The first reduction of a servo needs its large wheel. It sits fast on a hardened steel pinion, and together they turn on a stud. Heights are from the servo's base.

The carrying pinion has 18 teeth, module 0.3, 20°, shift +0.4. Below 23.7 mm its teeth are ground down to Ø5.5 mm, and the full teeth above form a shoulder. The wheel goes on from below.

The motor's pinion drives the wheel from 5.88 mm away: 8 teeth, module 0.3, shift +0.4, from 21.3 to 23.7 mm. Another wheel passes overhead at 24.0 mm, and the motor's bridge lies below at 21.4 mm. The cover leaves a radius of 5.0 mm.

Load is up to 0.064 N·m at stall, in both directions, at up to 7,350 rpm in grease. A little run-out from mounting must not make the mesh bind. We need 1,500 a year.

The centre distance allows 39 teeth in all, so this wheel has 31. A shift of −0.3 brings the mesh to 5.88 mm, and the tip diameter of 9.72 mm stays inside the cover's room.

At stall the teeth carry up to 0.064 / 4.65 mm = 14 N, so a face of 1.0 mm is ample. It lies against the pinion's shoulder, from 22.7 to 23.7 mm, and leaves 0.3 mm to the wheel above.

The hole is toothed to match the pinion, so the torque passes through shape and not friction alone. Its gaps end in arcs of Ø5.48, which press on the Ø5.5 stub and centre the wheel. Its lands reach in to Ø5.1, between the pinion's teeth. A 0.2 mm countersink on the upper face leads the stub in.

I thin the outer teeth by 0.03 mm for the run-out. The wheel is turned, broached and hobbed from 16MnCr5, then case-hardened for wear at this speed.

The model, in build123d:

```python
"""Wheel 1, the right way up; its underside is at z = 0 here, and 22.7 above the servo's base when fitted."""

from collections import namedtuple
from math import acos, cos, degrees, pi, radians, sin, tan
from build123d import *

Z_DECK = 15.0
Z_LEDGE, Z_MOTOR, Z_BRIDGE = 19.4, 19.7, 21.4
LEAD_IN = 0.3
PRESSURE_ANGLE, BACKLASH, SHIM = 20, 0.008, 0.1  # each gear's share of the backlash; with the pins' play, under 0.5 degrees at the output
FAST_BACKLASH, SLOW_BACKLASH = 0.03, 0.02  # the pressed-on wheels take more, for their run-out; least near the output
Gear = namedtuple("Gear", "module teeth shift low high topping backlash", defaults=[0, BACKLASH])
Z_STUD_COLLAR = Z_BRIDGE + 0.2
CAN_ROOM = 0.2  # wheel 4 runs over the rim of the motor's can
WHEELS = {1: Gear(0.3, 31, -0.3, 22.7, 23.7, 0, FAST_BACKLASH), 2: Gear(0.3, 32, -0.5, 24.0, 25.1, 0.1, FAST_BACKLASH),
          3: Gear(0.3, 29, 0.45, 21.8, 22.8, 0.1, FAST_BACKLASH), 4: Gear(0.3, 31, 0.1, Z_MOTOR + CAN_ROOM, 21.5, 0, SLOW_BACKLASH)}
PINIONS = {1: Gear(0.3, 18, 0.4, Z_STUD_COLLAR, 25.5, 0.1), 2: Gear(0.3, 10, 0.5, Z_STUD_COLLAR, WHEELS[2].high, 0.1),
           3: Gear(0.3, 12, 0.55, Z_LEDGE + SHIM, WHEELS[3].high, 0.05), 4: Gear(0.3, 12, 0.8, Z_DECK + SHIM, WHEELS[4].high, 0.15)}
STUB_D = {1: 5.5, 2: 3.1, 3: 3.7, 4: 4.2}  # the pinion's teeth are ground down to this where they pass through the wheel
STUB_LAND = {1: 5.1, 2: 2.8, 3: 3.4, 4: 3.8}  # the wheel's toothed hole reaches between them down to this
PRESS = 0.02
RECESS = {3: (7.2, 0.2), 4: (7.8, 0.3)}  # diameter and depth in the wheel's upper face
UP = (Align.CENTER, Align.CENTER, Align.MIN)
DOWN = (Align.CENTER, Align.CENTER, Align.MAX)


def polar(radius, angle, centre=(0.0, 0.0)):
    return centre[0] + radius * cos(radians(angle)), centre[1] + radius * sin(radians(angle))


def involute(angle):
    return tan(angle) - angle


def tip_radius(gear):
    return gear.module * (gear.teeth / 2 + 1 + gear.shift - gear.topping)


def root_radius(gear):
    return gear.module * (gear.teeth / 2 - 1.25 + gear.shift)


def half_tooth(gear, radius):
    """Half the angle that a tooth spans at that radius, in degrees."""
    alpha, pitch = radians(PRESSURE_ANGLE), gear.module * gear.teeth / 2
    thickness = gear.module * (pi / 2 + 2 * gear.shift * tan(alpha)) - gear.backlash
    return degrees(thickness / (2 * pitch) + involute(alpha) - involute(acos(min(1, pitch * cos(alpha) / radius))))


def teeth_outline(gear):
    """Involute teeth with rounded roots; the first tooth points along +X."""
    tip, root, step = tip_radius(gear), root_radius(gear), 360 / gear.teeth
    foot = max(gear.module * gear.teeth / 2 * cos(radians(PRESSURE_ANGLE)), root + 0.25 * gear.module)
    flank = [(r, half_tooth(gear, r)) for r in (foot, (foot + tip) / 2, tip)]
    rising, falling = [polar(r, -a) for r, a in flank], [polar(r, a) for r, a in flank[::-1]]
    with BuildSketch() as outline:
        with BuildLine(mode=Mode.PRIVATE) as tooth:
            ThreePointArc(*rising)
            ThreePointArc(rising[-1], (tip, 0), falling[0])
            ThreePointArc(*falling)
            ThreePointArc(falling[-1], polar(root, step / 2), polar(foot, step - flank[0][1]))
        add(Face(Wire([edge.rotate(Axis.Z, k * step) for k in range(gear.teeth) for edge in tooth.edges()])))
    return outline.sketch


def socket_corners(teeth, flank):
    """Corners of a toothed hole, from one flank's radii and half angles."""
    tooth = [(r, -a) for r, a in flank] + flank[::-1]
    return [polar(r, k * 360 / teeth + a) for k in range(teeth) for r, a in tooth]


def stub_hole_outline(number):
    """The wheel's toothed hole. Its gaps end in arcs of one circle, which the ground stub presses on and centres."""
    gear, seat = PINIONS[number], (STUB_D[number] - PRESS) / 2
    corners = socket_corners(gear.teeth, [(r, half_tooth(gear, r)) for r in (STUB_LAND[number] / 2, seat)])
    seat_from, seat_to = corners[1::4], corners[2::4]
    with BuildSketch() as outline:
        with BuildLine():
            for k in range(gear.teeth):
                RadiusArc(seat_from[k], seat_to[k], -seat)
                Polyline(seat_to[k - 1], corners[4 * k - 1], corners[4 * k], seat_from[k])
        make_face()
    return outline.sketch


def lead_in(points, z, way, diameter, size=LEAD_IN):
    """A 45 degree chamfer at the mouths of holes that run up (way 1) or down (-1) from z."""
    with BuildPart() as cones:
        with Locations(*[Location((x, y, z), (90 - 90 * way, 0, 0)) for x, y in points]):
            Cone(diameter / 2 + size, diameter / 2, size, align=UP)
    return cones.part


def stub_entry(number):
    """The wheel's face at which the stub goes in, and the way that it goes."""
    return (WHEELS[1].high - WHEELS[1].low, -1) if number == 1 else (0, 1)


number = 1

gear = WHEELS[number]
face = gear.high - gear.low
with BuildPart() as wheel:
    with BuildSketch():
        add(teeth_outline(gear))
        add(stub_hole_outline(number), mode=Mode.SUBTRACT)
    extrude(amount=face)
    if number in RECESS:
        diameter, depth = RECESS[number]
        with Locations((0, 0, face)):
            Cylinder(diameter / 2, depth, align=DOWN, mode=Mode.SUBTRACT)
    z, way = stub_entry(number)
    add(lead_in([(0, 0)], z, way, STUB_LAND[number], (STUB_D[number] - STUB_LAND[number]) / 2), mode=Mode.SUBTRACT)

result = wheel.part
```
